This bulkhead stands between the petrol tank and the electronics of an unmanned aircraft, and also carries the two front wing fixings. Petrol and vapour must not get forward.

- Datum: x from the pod's middle, z up from the floor.
- Seat in the pod, bonded: 203.7 mm wide at z 272, bottom at z 202, with a shoulder on the tank side. The wing sits over it, so the top is at z 349.
- Two metal blocks on the tank side, 16 mm wide and 28 mm tall, at x ±68 with their tops at z 349. Each is bonded on, with one M4 screw at z 327. The worst pull is 500 N upward on each, as the parachute opens.
- An equipment tray ahead of it ends in two tabs, 18 x 3 mm, at x ±51, z 262 to 265.
- Lead grommets for 14 mm holes at x ±33, z 226 and x ±72, z 238. They are bonded in, and filled with fuel-proof sealant round the leads.

We build 60 aircraft a year.

Because this wall keeps petrol from the electronics, I leave out every lightening hole. The only openings are those that something fills: two tab slots, two screw holes and four grommet holes.

Filling the openings isn't enough, because bare birch soaks up petrol and lets vapour through. So once the blocks are bonded on, and before the frame goes into the pod, its tank side gets two coats of fuel-proof epoxy. The rim stays bare for its own glue, but only as far in as the shoulder covers it, and slots and holes are kept clear. The tray's tabs are bare birch too, and their end grain comes through flush with the tank side. Once they are glued in, and before the tank is fitted, their ends get the same two coats, lapped onto the frame's coat, which is sanded there first.

With that coat, birch plywood of 4 mm suits both jobs. It bonds to the shell round its edge, and it gives each wing block a face of 16 x 28 mm to be glued to. At 500 N that bond sees 500/448 = 1.1 MPa in shear. The pull acts off the frame's face, so it also peels the block's lower edge, and the screw sits there to hold it.

Laser cutting gives the slots square corners, so the tray's tabs drop in without filing. They are 18.3 x 3.3 mm, which leaves 0.15 mm of glue on each side. The screw holes are 4.5 mm. The outline keeps the same glue line to the pod's seat, and its flat top ends level with the blocks.

The model, in build123d:

```python
"""Wing frame."""

import math
from bisect import bisect
from functools import cache
from itertools import accumulate, pairwise
from build123d import *

CUT = Mode.SUBTRACT
FAR = 600  # beyond any piece
BOND = 0.15  # glue line
NOSE_Y, POD_END, BELLY_Z, POD_WALL = -665, 470, 199, 1.5
MID_JOINT = 30
COWL_JOINT = 343
POD_ROWS = [  # y, half width, belly, widest line, top, fullness above and below, lean of the flanks, dome
    (NOSE_Y, 0, 296, 296, 296, 2, 2, 0, 0),
    (-630, 42, 260, 294, 338, 2, 2.3, 0, 0),
    (-582, 65, 241, 291, 364, 2, 2.5, 0, 0),
    (-555, 72, 234, 289, 373, 2, 2.6, 0, 13),
    (-520, 79, 227, 287, 381, 2.1, 2.6, 0, 21),
    (-440, 90, 216, 281, 391, 2.2, 2.6, 0, 26),
    (-350, 99, 206, 276, 393, 2.3, 2.6, 0, 24),
    (-260, 104, 201, 273, 390, 2.5, 2.6, 0, 13),
    (-180, 105, BELLY_Z, 272, 384, 2.9, 2.6, 2, 0),
    (-90, 105, BELLY_Z, 272, 376, 4.5, 2.6, 8, 0),
    (0, 105, BELLY_Z, 272, 367, 10, 2.6, 16, 0),
    (60, 105, BELLY_Z, 272, 364, 10, 2.6, 16, 0),
    (200, 100, BELLY_Z, 276, 360, 10, 2.8, 10, 0),
    (275, 96, BELLY_Z, 280, 359, 10, 3, 7, 0),
    (310, 95, BELLY_Z, 282, 360, 10, 3, 6, 0),
    (COWL_JOINT, 94, BELLY_Z, 284, 365, 10, 3, 5, 0),
    (410, 91, 212, 290, 365, 10, 3, 6, 0),
    (POD_END, 86, 235, 295, 360, 10, 3, 7, 0),
]
DOME_SHARE = 0.72  # of the pod's width
SEAM_W = 1
SEAM_DEEP = 0.4
FRAME_T = 4
TRAY_T = 3
FRAME_TOP = 349
AVIONICS_Z = 262
BOARD_TAB = 51
TAB_W = 18
WING_LEAD_WAY = (33, 226)
ENGINE_LEAD_WAY = (72, 238)
WING_SCREW_X = 68
WING_BLOCK_CROSS = 22
SMALL_GROMMET = (14, 9.5)
CLEAR = {2: 2.4, 3: 3.4, 4: 4.5, 5: 5.5, 6: 6.6}  # clearance holes


def cos(angle):
    return math.cos(math.radians(angle))


def sin(angle):
    return math.sin(math.radians(angle))


def both(points):
    """Each point and its twin across the middle."""
    return [(side * p[0], *p[1:]) for p in points for side in (1, -1)]


def smooth(xs, ys, x):
    """The value at x on a curve that passes through (xs, ys) and never overshoots them."""
    h = [b - a for a, b in pairwise(xs)]
    rate = [(b - a) / d for (a, b), d in zip(pairwise(ys), h)]
    inner = [3 * (g + d) / ((g + 2 * d) / p + (2 * g + d) / q) if p * q > 0 else 0 for (p, q), (g, d) in zip(pairwise(rate), pairwise(h))]
    slope = [rate[0], *inner, rate[-1]]
    k = min(max(bisect(xs, x) - 1, 0), len(h) - 1)
    t = (x - xs[k]) / h[k]
    return (1 + 2 * t) * (1 - t) ** 2 * ys[k] + t * (1 - t) ** 2 * h[k] * slope[k] + t * t * (3 - 2 * t) * ys[k + 1] + t * t * (t - 1) * h[k] * slope[k + 1]


def steps(a, b, step):
    count = max(round((b - a) / step), 3)
    return [a + (b - a) * k / count for k in range(count + 1)]


@cache
def pod_points(y):
    """The upper and the lower quarter of the pod's section, as (x, z) from the widest line to the middle."""
    along = [math.sqrt(row[0] - NOSE_Y) for row in POD_ROWS]
    half, belly, mid, top, above, below, lean, dome = (smooth(along, [row[i] for row in POD_ROWS], math.sqrt(y - NOSE_Y)) for i in range(1, 9))
    quarters = []
    for high, power, lean, dome, count in ((top - mid, above, lean, dome, 14), (belly - mid, below, 0, 0, 6)):
        fine = []
        for angle in steps(0, 90, 0.45):
            r = (cos(angle) ** power + sin(angle) ** power) ** (-1 / power)
            x = (half - lean * (r * sin(angle)) ** 2) * r * cos(angle)
            fine.append(Vector(x, mid + high * r * sin(angle) + dome * max(1 - (x / (DOME_SHARE * half)) ** 3, 0) ** 1.3))
        run = [0, *accumulate((b - a).length for a, b in pairwise(fine))]
        spots = [(min(bisect(run, s), len(run) - 1) - 1, s) for s in steps(0, run[-1], run[-1] / count)]
        quarters.append([fine[i] + (fine[i + 1] - fine[i]) * ((s - run[i]) / (run[i + 1] - run[i])) for i, s in spots])
    return quarters


def pod_section(y, depth=0, seam=False):
    """The pod's outline at y, so far under the skin, or with the seam's groove."""
    edges, widest = [], pod_points(y)[0][0]
    groove = seam * min(widest.X / 40, 1)  # it fades at the nose's tip
    for here, before, after, way in zip(pod_points(y), pod_points(y - 0.1), pod_points(y + 0.1), (1, -1)):
        normals = [Vector(1, 0), *(Vector(b.Y - a.Y, a.X - b.X).normalized() * way for a, b in zip(here, here[2:])), Vector(0, way)]
        inside = [p - n * depth * math.hypot(1, (b - a).dot(n) / 0.2) for p, n, a, b in zip(here, normals, before, after)]
        inside[0] += Vector(0, way * groove * SEAM_W / 2)
        points = [Vector(p.X, y, p.Y) for p in inside] + [Vector(-p.X, y, p.Y) for p in inside[-2::-1]]
        up = Vector(0, 0, way * (points[1] - points[0]).length)
        edges.append(Edge.make_spline(points, [up, -up], parameters=list(range(len(points))), scale=False))
        if seam:
            edges += [Edge.make_line(end, (side * (widest.X - groove * SEAM_DEEP), y, widest.Y)) for end, side in ((points[0], 1), (points[-1], -1))]
    return Wire(edges)


LIP_IN = 2 * POD_WALL + BOND


def frame_outline(at, depth, bottom, top):
    """A frame's blank, as x and z of the pod."""
    with BuildSketch() as blank:
        add(Plane.XZ.offset(-at).to_local_coords(Face(pod_section(at, depth + BOND))))
        with Locations((0, (bottom + top) / 2)):
            Rectangle(FAR, top - bottom, mode=Mode.INTERSECT)
    return blank.sketch


def tab_slots(*tabs):
    with BuildSketch() as slots:
        with Locations(*both([(x, AVIONICS_Z + TRAY_T / 2) for x in tabs])):
            Rectangle(TAB_W + 2 * BOND, TRAY_T + 2 * BOND)
    return slots.sketch


BLOCK_SCREWS = both([(WING_SCREW_X, FRAME_TOP - WING_BLOCK_CROSS)])


@cache
def make_wing_frame():
    """It shuts the tank's bay off from board and batteries. Its tank side, here at z = 0, gets two coats of fuel-proof epoxy."""
    with BuildPart() as frame:
        with BuildSketch():
            add(frame_outline(MID_JOINT, LIP_IN, 0, FRAME_TOP))
            add(tab_slots(BOARD_TAB), mode=CUT)
            for points, d in ((BLOCK_SCREWS, CLEAR[4]), (both([WING_LEAD_WAY, ENGINE_LEAD_WAY]), SMALL_GROMMET[0])):
                with Locations(*points):
                    Circle(d / 2, mode=CUT)
        extrude(amount=FRAME_T, dir=(0, 0, 1))
    return frame.part


result = make_wing_frame()
```
